Each of six push buttons on the back of a robot's base frees one axis, which may then drop. They must not be pressed by a knee, a cable or a falling tool, yet a fingertip must reach each one.

- The buttons stand in a row on a 4 mm steel plate, at ±15, ±35 and ±55 from its middle. Their rubber boots are ø12 and stand out by 4.
- The plate has two M4 threads on the same line, at ±81.
- Screw heads on the plate begin 15 above the row.
- Kicks and coolant are to be expected.
- Yearly need: 1,500.

The buttons have to lie below a surface that takes the blow. A solid bar of S235, 8 mm thick, does that: the boots stand out by 4 mm, so they end 4 mm below its face. A bent hood would hide the buttons and dent.

Each button gets a 15 mm hole, which admits a fingertip and leaves 1.5 mm round the boot. At the 20 mm pitch, 5 mm of steel remains between neighbours, and 15 mm between the middle two, so a finger feels which button it is on.

The bar is 176 × 26 mm with R5 corners. It reaches 13 mm above the row, clear of the screw heads. One M4 screw at each end, through a drilled 4.5 mm hole, holds it.

The outline and the large holes are laser-cut; the piece is then tumbled and powder-coated.

The part in build123d (millimetres):

```python
"""Button guard. The row of buttons lies at Y = 8, with Y up; the face at Z = 8 lies on the plate, and Z = 0 is the outer face."""

import math
from collections import namedtuple
from build123d import *

Cut = namedtuple("Cut", "kind axis spots d start end core fine place", defaults=(0, 0, Pos()))


def polar(r, angle, centre=(0, 0)):
    return centre[0] + r * math.cos(math.radians(angle)), centre[1] + r * math.sin(math.radians(angle))


def grid(us, vs):
    return [(u, v) for u in us for v in vs]


def oblong(u0, u1, v0, v1, r):
    """The four corner circles of a rounded rectangle."""
    return [(u0 + r, v0 + r, r), (u1 - r, v0 + r, r), (u1 - r, v1 - r, r), (u0 + r, v1 - r, r)]


LEAD_IN = 0.4
CHAMFER_RUN = 1  # how far the chamfer tools in machine() run sideways; this part has no such cut
MILLED_CORNER = 10
PITCH = {3: 0.5, 4: 0.7, 5: 0.8, 6: 1, 8: 1.25, 10: 1.5, 12: 1.75, 16: 2}
CLEAR = {3: 3.4, 4: 4.5, 5: 5.5, 6: 6.6, 8: 9, 10: 11, 12: 13.5, 16: 18}
BUTTONS = grid((-55, -35, -15, 15, 35, 55), (8,))
GUARD_T = 8
GUARD_HOLE = 15
GUARD_SCREWS = grid((-81, 81), (BUTTONS[0][1],))


def on(way, spot=(0, 0), level=0):
    """The place at a spot and a level on an axis, with its Z along way ("+X", "-Y", ...)."""
    s, (u, v) = 1 if way[0] == "+" else -1, spot[:2]
    origin, x_dir, z_dir = {"X": ((level, u, v), (0, 1, 0), (s, 0, 0)), "Y": ((u, level, v), (1, 0, 0), (0, s, 0)),
                            "Z": ((u, v, level), (1, 0, 0), (0, 0, s))}[way[1]]
    return Plane(origin, x_dir, z_dir).location


def point(axis, spot, level):
    return on("+" + axis, spot, level).position


def rod(d, start, end, axis="Z", spot=(0, 0)):
    return Solid.make_cylinder(d / 2, abs(end - start), Plane(on("+" + axis, spot, min(start, end))))


def spun(corners, axis="Z", spot=(0, 0)):
    """A body of revolution through corners (radius, level) or (radius, level, fillet)."""
    with BuildPart() as part:
        with BuildSketch(Plane.XZ) as half:
            Polygon(*[c[:2] for c in corners], align=None)
            for r, level, radius in (c for c in corners if len(c) == 3):
                fillet(half.vertices().sort_by_distance((r, level, 0))[0], radius)
        revolve(axis=Axis.Z)
    return on("+" + axis, spot) * part.solid()


def belt(circles, axis="Z", level=0, inset=0):
    """The outline of a belt that runs anticlockwise round circles (u, v, radius)."""
    circles = [(u, v, r - inset) for u, v, r in circles]
    if len(circles) == 1:
        return Wire.make_circle(circles[0][2], Plane(on("+" + axis, circles[0], level)))
    pairs = list(zip(circles, circles[1:] + circles[:1]))
    normals = [math.degrees(math.atan2(b[1] - a[1], b[0] - a[0]) - math.acos((a[2] - b[2]) / math.dist(a[:2], b[:2]))) for a, b in pairs]
    edges = []
    for (a, b), before, after in zip(pairs, normals[-1:] + normals, normals):
        arc = [point(axis, polar(a[2], before + (after - before) % 360 * k / 2, a), level) for k in range(3)]
        edges += [Edge.make_three_point_arc(*arc), Edge.make_line(arc[2], point(axis, polar(b[2], after, b), level))]
    return Wire(edges)


def block(circles, axis, start, end, draft=0, edge=0, widest=None):
    """A prism on a belt outline. It narrows by draft from start, or both ways from widest; edge rounds its narrow ends."""
    if draft:
        levels = (start, end) if widest is None else (start, widest, end)
        solid = Solid.make_loft([belt(circles, axis, h, abs(h - levels[-2]) * math.tan(math.radians(draft))) for h in levels], ruled=True)
    else:
        solid = Solid.extrude(Face(belt(circles, axis, start)), point(axis, (0, 0), end - start))
    if edge:
        ends, k = (end,) if widest is None else (start, end), "XYZ".index(axis)
        solid = solid.fillet(edge, [e for e in solid.edges() if any(abs(tuple(e.center())[k] - h) < 1e-3 for h in ends)])
    return solid


def pitch_of(cut):
    return cut.fine or PITCH[cut.d]


def drill_end(cut):
    """The level that the drill reaches under a thread or a reamed hole."""
    return cut.end + math.copysign(1 if cut.kind == "ream" else 2 * pitch_of(cut), cut.end - cut.start)


def drill_size(cut):
    return round(cut.d - 0.2, 1) if cut.kind == "ream" else round(cut.d - pitch_of(cut), 2)


def machine(cuts):
    """Takes the machined features out of the part that is being built."""
    for cut in cuts.values():
        if cut.kind == "flat":
            (u0, v0), (u1, v1) = cut.spots
            tools = [block(oblong(u0, u1, v0, v1, 1), cut.axis, cut.end, cut.start + math.copysign(0.5, cut.start - cut.end))]
        elif cut.kind == "square":
            tools = [block(oblong(u - cut.d / 2, u + cut.d / 2, v - cut.d / 2, v + cut.d / 2, MILLED_CORNER), cut.axis, cut.start, cut.end) for u, v in cut.spots]
        elif cut.kind == "slot":
            tools = [block([(*s, cut.d / 2) for s in cut.spots], cut.axis, cut.start, cut.end)]
        elif cut.kind == "keyway":
            tools = [box(0, cut.spots[0][0], -cut.d / 2, cut.d / 2, cut.end, cut.start)]
        elif cut.kind.endswith("seat"):
            r, lip = cut.d / 2, cut.start + math.copysign(LEAD_IN, cut.end - cut.start)
            tools = [spun([(0, cut.start), (r + LEAD_IN, cut.start), (r, lip), (r, cut.end), (0, cut.end)], cut.axis, s) for s in cut.spots]
        elif cut.kind == "rim":
            r = cut.d / 2 - LEAD_IN
            tools = [spun([(r, cut.start), (r + CHAMFER_RUN, cut.end), (r + 2 * CHAMFER_RUN, cut.start)], cut.axis, s) for s in cut.spots]
        elif cut.kind == "outline":
            foot, beyond = ([(*s, cut.d / 2 - LEAD_IN + k * CHAMFER_RUN) for s in cut.spots] for k in (1, 2))
            tools = [block(beyond, cut.axis, cut.end, cut.start) - block(foot, cut.axis, cut.end, cut.start, 45)]
        elif cut.kind == "mouth":
            r = cut.d / 2 + LEAD_IN
            tools = [spun([(0, cut.start), (r, cut.start), (r - CHAMFER_RUN, cut.end), (0, cut.end)], cut.axis, s) for s in cut.spots]
        elif cut.kind in ("jig ream", "jig blind"):
            apex = cut.end + math.copysign(0.3 * cut.d, cut.end - cut.start)
            tools = [spun([(0, cut.start), (cut.d / 2, cut.start), (cut.d / 2, cut.end), (0, apex)], cut.axis, s) for s in cut.spots]
        else:
            tools = [rod(cut.d, cut.start, cut.end, cut.axis, s) for s in cut.spots]
        add([cut.place * tool for tool in tools], mode=Mode.SUBTRACT, clean=False)
        if cut.kind in ("tap", "jig", "ream"):
            add([cut.place * rod(drill_size(cut), cut.end, drill_end(cut), cut.axis, s) for s in cut.spots], mode=Mode.SUBTRACT, clean=False)


def sheet(circles, t, holes=(), windows=()):
    """A flat piece on a belt outline, with holes (spots, diameter) and windows."""
    with BuildPart() as part:
        with BuildSketch():
            add(Face(belt(circles)))
            for window in windows:
                add(Face(belt(window)), mode=Mode.SUBTRACT)
            for spots, d in holes:
                with Locations(*spots):
                    Circle(d / 2, mode=Mode.SUBTRACT)
        extrude(amount=t)
    return part.part


GUARD_CUTS = {"screw holes": Cut("jig hole", "Z", GUARD_SCREWS, CLEAR[4], GUARD_T, 0)}


def button_guard_blank():
    (left, middle), (right, _) = GUARD_SCREWS
    return sheet(oblong(left - 7, right + 7, middle - 13, middle + 13, 5), GUARD_T, [(BUTTONS, GUARD_HOLE)])


def box(x0, x1, y0, y1, z0, z1):
    return Solid.make_box(x1 - x0, y1 - y0, z1 - z0, Plane((x0, y0, z0)))


with BuildPart() as part:
    add(button_guard_blank())
    machine(GUARD_CUTS)

result = part.part
```
